Three aerials stand on the roof of a rover's radio stack, and this part carries them and serves as their electrical ground. Measured from the stack's centre, x rearward, y to the right, in mm, it rests on two side walls 155 long whose outer faces are at y ±72, with M3 threads at x ±36, y ±58; a dome aerial 80 across has its M12 stud at (-42.5, 0), a satellite aerial 32 across has its M12 stud at (40.5, 0), and a whip 124 tall has a 1/4-36 threaded jack at (85.5, -79), outside the walls' corner. Together they weigh 0.21 kg; the roof stands in sun, dust and drips, and one is built a year.

The aerials need a conducting surface under them, so the roof is a bare aluminium sheet, neither painted nor anodised. 5052 stands the weather bare.

The sheet is 3.04 mm thick and flat, with no bends. It measures 160 x 144 mm and reaches 82.5 mm forward, to the dome's front edge, so the whole dome has metal beneath it.

The whip's jack lies beyond the corner. Rather than enlarge the whole sheet, I let a rounded ear 16 mm wide run out diagonally, with its 6.6 mm hole at the end and 4.7 mm of metal round it.

Two 12.4 mm holes take the M12 studs. The four fixing holes are 3.6 mm for M3, so they forgive small errors between the two side walls. Laser cutting makes everything in one pass, and tumbling takes off the burrs.

The model, in build123d:

```python
"""Stack top. The origin lies 83.5 mm behind the stack's centre, which is at x = STACK_X; z = 0 is the underside."""

from build123d import *

def corners(half_x, half_y, x=0, y=0):
    return [(x + i * half_x, y + k * half_y) for i in SIDES for k in SIDES]


SIDES = (-1, 1)
CLEAR = {2.5: 2.7, 3: 3.4, 4: 4.5, 5: 5.5, 6: 6.6, 12: 12.4}
SMA_HOLE = 6.6
STACK_X = -83.5
STACK_L = 155
STACK_Y = 72
STACK_PLATE_T = 3.04
STACK_TOP_SCREWS = corners(36, 58)
DOME_X, HELIX_X, WHIP_AT = -126, -43, (2, -79)
DOME = (80, 68, 90)


def panel(x0, x1, y0, y1, radius=0, mode=Mode.ADD):
    with Locations(((x0 + x1) / 2, (y0 + y1) / 2)):
        RectangleRounded(abs(x1 - x0), abs(y1 - y0), radius, mode=mode) if radius else Rectangle(abs(x1 - x0), abs(y1 - y0), mode=mode)


def pierce(spots, d):
    with Locations(*spots):
        Circle(d / 2, mode=Mode.SUBTRACT)


def at_spots(centre, spots):
    return [(centre[0] + x, centre[1] + y) for x, y in spots]


with BuildPart() as top:
    with BuildSketch():
        panel(DOME_X - DOME[0] / 2, STACK_X + STACK_L / 2, -STACK_Y, STACK_Y, 4)
        with Locations((WHIP_AT[0] - 8, WHIP_AT[1] + 8)):
            SlotCenterPoint((0, 0), (8, -8), 16)
        pierce([(DOME_X, 0), (HELIX_X, 0)], CLEAR[12])
        pierce([WHIP_AT], SMA_HOLE)
        pierce(at_spots((STACK_X, 0), STACK_TOP_SCREWS), 3.6)
    extrude(amount=STACK_PLATE_T)

result = top.part
```
